A foam block at the stern of an underwater vehicle pushes upward with about 350 N when submerged. Tie bolts hold it; a second, visible hold over its top must keep it aboard if they fail.

Datum: an M10 bolt in the rear face of a vertical plate. Forward, up and outboard (to port) are positive.

- The block begins 3 mm and ends 330 mm forward of that face. The top surface to be held starts 411 mm up and rises forward at 9.6°. The block's edges are rounded to a 12 mm radius.
- A bulkhead's rear face is 337 mm forward, its top 307 mm up. Two M4 screws come through it from the front, 277.5 mm up, at 0 and 50 mm outboard.
- The next foam block begins 339 mm forward and stands higher than the bulkhead.
- It must go on from above, after the block.
- Sea water.
- 12 a year.

I bend this from 316 strip, 100 × 4 mm, with the holes cut while it is flat. Two bends make a hook over the block: a rear leg of about 450 mm, a sloping top, and a front leg of about 220 mm. The inside radius is 15 mm.

The front leg has to pass between the foam and the bulkhead, a 7 mm gap, so 4 mm of steel fits with 3 mm to spare. It is also enough for M4 threads in the strap itself, 4 / 0.7 = 5.7 turns, and no nut is needed where no hand can reach. The leg ends 30 mm below those two screws.

The M10 hole lies 25 mm inboard of the strip's middle, which puts both M4 holes evenly at ±25 mm. The width of 100 mm spreads the load: on 327 mm of foam, 350 N is only about 0.01 MPa.

CAD program (OpenSCAD, mm):

```openscad
/*
Port strap.

x runs inboard (to starboard) from the strip's middle, y forward from the rear face of the vertical plate,
z up from the vehicle's skids. The datum bolt is at (25, 0, 782.5).
*/

$fn = 96;

PLATE = 25;
HEIGHT = 1250;
STERN_TOP = 1197;  // the roof falls toward the stern
SLOPE_END = 315;
SHELF = 770;
STERN_BULKHEAD = 337;
STRAP_BOLT = 350;
STERN_FOAM = [158, 3, 330];  // inner face, y0, y1
STRAP_X = 375;
STRAP_W = 100;
STRAP_T = 4;
STRAP_R = 15;
STRAP_LOW = 741;
STRAP_HOOK = 1030;
STRAP_SCREW = 1060;
SIDES = [-1, 1];
eps = 0.1;

SHELF_MID = SHELF + PLATE / 2;
ROOF_SLOPE = atan2(HEIGHT - STERN_TOP, SLOPE_END);
STERN_FOAM_TOP = STERN_TOP - 3;

y0 = 0;
y1 = STERN_BULKHEAD - STRAP_T;
foot = STRAP_LOW - 3 * STRAP_R;  // the outline closes below the strap's ends

function height(y) = STERN_FOAM_TOP + (y - STERN_FOAM[1]) * tan(ROOF_SLOPE);

s = -1;

// The space under the strap in y and z, with rounded corners, grown by t.
module inside(t = 0) {
    offset(r = STRAP_R + t)
        offset(delta = -STRAP_R)
            polygon([[y0, foot], [y0, height(y0)], [y1, height(y1)], [y1, foot]]);
}

// From the cross plate over a stern block to the bulkhead.
module profile() {
    difference() {
        inside(STRAP_T);
        inside();
        // lower end at the cross plate
        translate([y0 - 2 * STRAP_T, foot - 2 * STRAP_T])
            square([y1 - y0 + 4 * STRAP_T, STRAP_LOW - foot + 2 * STRAP_T]);
        // lower end at the bulkhead
        translate([y1 - STRAP_T, foot - 2 * STRAP_T])
            square([3 * STRAP_T, STRAP_HOOK - foot + 2 * STRAP_T]);
    }
}

difference() {
    translate([-STRAP_W / 2, 0, 0])
        rotate([90, 0, 90])
            linear_extrude(STRAP_W)
                profile();

    // bolt hole
    translate([s * (STRAP_BOLT - STRAP_X), y0 + eps, SHELF_MID])
        rotate([90, 0, 0])
            cylinder(d = 11, h = STRAP_T + 2 * eps);

    // screw holes
    for (t = SIDES)
        translate([t * STRAP_W / 4, y1 - eps, STRAP_SCREW])
            rotate([-90, 0, 0])
                cylinder(d = 4, h = STRAP_T + 2 * eps);
}
```
